- Closes the top of a rolling-piston compressor's cylinder, carries the shaft below its motor, and seats the discharge valve.
- Datum, in mm: shaft axis on the cylinder's top face; angles anticlockwise from the vane, seen from above.
- Cylinder: 62 bore. A conical notch in its top edge, 8 across and 4 deep, lies centred under the discharge port and leads the gas to the part of it that overlaps the wall. M6 screws at radius 47.5, at 50° and every 72°; 4 mm dowels at 86° and 230°.
- Shaft: 21.97 journals, from 2.8 to 19 and from 36 to 60 up, 3,400 rpm, oil from inside.
- Load: 1.3 MPa x 49.9 x 32 = 2.1 kN on the roller, about half of it here. At its heaviest it points to about 100°, and it is nearly nil toward the vane.
- Counterweights of 38 bore turn round the shaft from 30 up; the rotor closes the space at 60.
- Valve: a 0.4 reed with a 12 tip over an 8 port at radius 30, -16°. Its M4 screw is at radius 34.2, -63°.
- Helium, oil, 110 °C. 400 a year.

One casting does three jobs here: lid, bearing and valve seat. Oiled cast iron is itself a good plain bearing, so no bush is needed.

- **Bore:** honed to 22, for 0.03 play. The lower journal carries about 1,050 N on 22 x 16 mm, or 3 MPa.
- **Hub:** it reaches 55 up, because the motor's rotor hangs above the bearing and needs guiding close by. It tapers from 36 to 32 across, and so stays at least 1.7 inside the counterweights.
- **Oil groove:** 3 wide and 0.6 deep along the whole bore, on the vane's side, where it doesn't cut the loaded oil film.
- **Flange:** 108 across and 10 thick, with a valve pocket milled into its top. The pocket shortens the port to 6. Gas left in the port expands back into the cylinder; this holds 50 mm² x 6 = 0.3 cm³, where the full thickness would hold 0.5.
- **Seat:** a ring 1 wide, 0.5 above the pocket's floor. The reed overhangs it by 1. A pad for the reed's root is lapped level with it.

The part in FreeCAD (millimetres):

```python
"""Upper bearing."""

import math
import FreeCAD as App
import Part
from FreeCAD import Vector


def polar(r, angle, z=0):
    return Vector(r * math.cos(math.radians(angle)), r * math.sin(math.radians(angle)), z)


DISCHARGE_LEAD = -16
JOURNAL_D = 22
EDGE = 0.5
BEARING_D = 108
BEARING_T = 10
HUB_D = 36
HUB_TIP_D = 32
HUB_FILLET = 3
UPPER_L = 55
OIL_GROOVE_W, OIL_GROOVE_R = 3, 11.6
PUMP_BOLT_R = 47.5
PUMP_BOLT_HOLE = 6.6
DOWEL_SLIP = 4.02
PUMP_BOLTS, DOWELS = [polar(PUMP_BOLT_R, 50 + 72 * k) for k in range(5)], [polar(PUMP_BOLT_R, a) for a in (86, 230)]
PORT_AT, PORT_D, VALVE_FLOOR, VALVE_POCKET_W, VALVE_SEAT_Z, VALVE_SEAT_D = polar(30, DISCHARGE_LEAD), 8, 5.5, 15, 6, 10
REED_L = 26
REED_ANGLE = -121
REED_ROOT = PORT_AT + polar(REED_L, REED_ANGLE)


def rod(at, d, length):
    return Part.makeCylinder(d / 2, length, at)


def slot(start, end, angle, width):
    """Face of a round-ended slot between two centres, the second lying at the angle from the first."""
    side, tip = polar(width / 2, angle + 90), polar(width / 2, angle)
    return Part.Face(Part.Wire([
        Part.LineSegment(start + side, end + side).toShape(),
        Part.Arc(end + side, end + tip, end - side).toShape(),
        Part.LineSegment(end - side, start - side).toShape(),
        Part.Arc(start - side, start - tip, start + side).toShape(),
    ]))


def bearing(length, hand):
    """Flange and hub of a plain bearing; its oil groove lies toward the vane, where the gas load never presses."""
    r, rim, hub = JOURNAL_D / 2, BEARING_D / 2, HUB_D / 2
    fillet_start = Vector(hub + HUB_FILLET, 0, BEARING_T)
    fillet_end = Vector(hub, 0, BEARING_T + HUB_FILLET)
    bulge = HUB_FILLET * (1 - math.sqrt(0.5))
    fillet_mid = Vector(hub + bulge, 0, BEARING_T + bulge)
    outline = Part.makePolygon([
        fillet_end,
        Vector(hub, 0, BEARING_T + HUB_FILLET + 1),
        Vector(HUB_TIP_D / 2, 0, length),
        Vector(r, 0, length),
        Vector(r, 0, EDGE),
        Vector(r + EDGE, 0, 0),
        Vector(rim, 0, 0),
        Vector(rim, 0, BEARING_T),
        fillet_start,
    ])
    fillet = Part.Arc(fillet_start, fillet_mid, fillet_end).toShape()
    section = Part.Face(Part.Wire(outline.Edges + [fillet]))
    body = section.revolve(Vector(0, 0, 0), Vector(0, 0, 1), 360)

    cuts = [Part.makeBox(OIL_GROOVE_R, OIL_GROOVE_W, length, Vector(0, -OIL_GROOVE_W / 2, 0))]
    for places, d in ((PUMP_BOLTS, PUMP_BOLT_HOLE), (DOWELS, DOWEL_SLIP)):
        for at in places:
            cuts.append(rod(Vector(at.x, hand * at.y, 0), d, BEARING_T))
    return body.cut(cuts)


p = bearing(UPPER_L, 1)

pocket = slot(PORT_AT, REED_ROOT, REED_ANGLE, VALVE_POCKET_W)
pocket.translate(Vector(0, 0, VALVE_FLOOR))
p = p.cut(pocket.extrude(Vector(0, 0, BEARING_T)))

# a ring seat that the reed overhangs, and a pad for its root, lapped level
p = p.fuse([rod(at, VALVE_SEAT_D, VALVE_SEAT_Z) for at in (PORT_AT, REED_ROOT)]).removeSplitter()
p = p.cut([rod(PORT_AT, PORT_D, BEARING_T), rod(REED_ROOT, 4, BEARING_T)])

result = p
Part.show(result)
```
